Twelve M4 screws on a 57 mm circle clamp an aluminium link, a casting in one case, to a gear's output in two joints of a robot arm, and friction alone must carry 217 N m, so each screw is tightened to about 6 kN. This part goes under the 7 mm screw heads to protect the aluminium, whose flat seat is at least 90 mm across; in one of the joints a cable sleeve's flange, 44 mm across, sits in the middle of the same seat. It works dry and indoors, and two joints in each of 300 arms make 600 a year.

A 7 mm head over a 4.5 mm hole bears on 22.6 mm². At 6 kN that is 265 MPa, more than the roughly 200 MPa at which cast aluminium yields, so the joint would lose its clamping force.

One 2 mm steel ring under all twelve heads spreads each load to about 11 mm across. That is 79 mm² and 76 MPa on the aluminium. Mild steel S235 takes the local pressure under the head, where about 490 MPa is allowed.

The ring is 68 mm outside and 46 mm inside. It is thus 11 mm wide, just what the spread load needs, and clears the sleeve's flange by 1 mm all round. A single ring also goes in faster than twelve washers. It is laser-cut, tumbled to remove burrs that would settle later, and blackened.

CAD program (CadQuery, mm):

```python
"""Output ring."""

import math
import cadquery as cq

CLEAR = {3: 3.4, 4: 4.5, 5: 5.5, 6: 6.6, 8: 9}


def ring(pcd, count, start=0, centre=(0, 0)):
    """Points on a bolt circle."""
    turns = [math.radians(start + 360 * k / count) for k in range(count)]
    return [(centre[0] + pcd / 2 * math.cos(t), centre[1] + pcd / 2 * math.sin(t)) for t in turns]


out_pcd, out_count, out_screw = 57, 12, 4
OUTPUT_RING = (68, 46, 2)  # steel, under the heads of the J1 and J2 output screws: outside, bore, thickness

outside, bore, thick = OUTPUT_RING
result = (
    cq.Workplane("XY")
    .circle(outside / 2)
    .circle(bore / 2)
    .pushPoints(ring(out_pcd, out_count))
    .circle(CLEAR[out_screw] / 2)
    .extrude(thick)
)
```
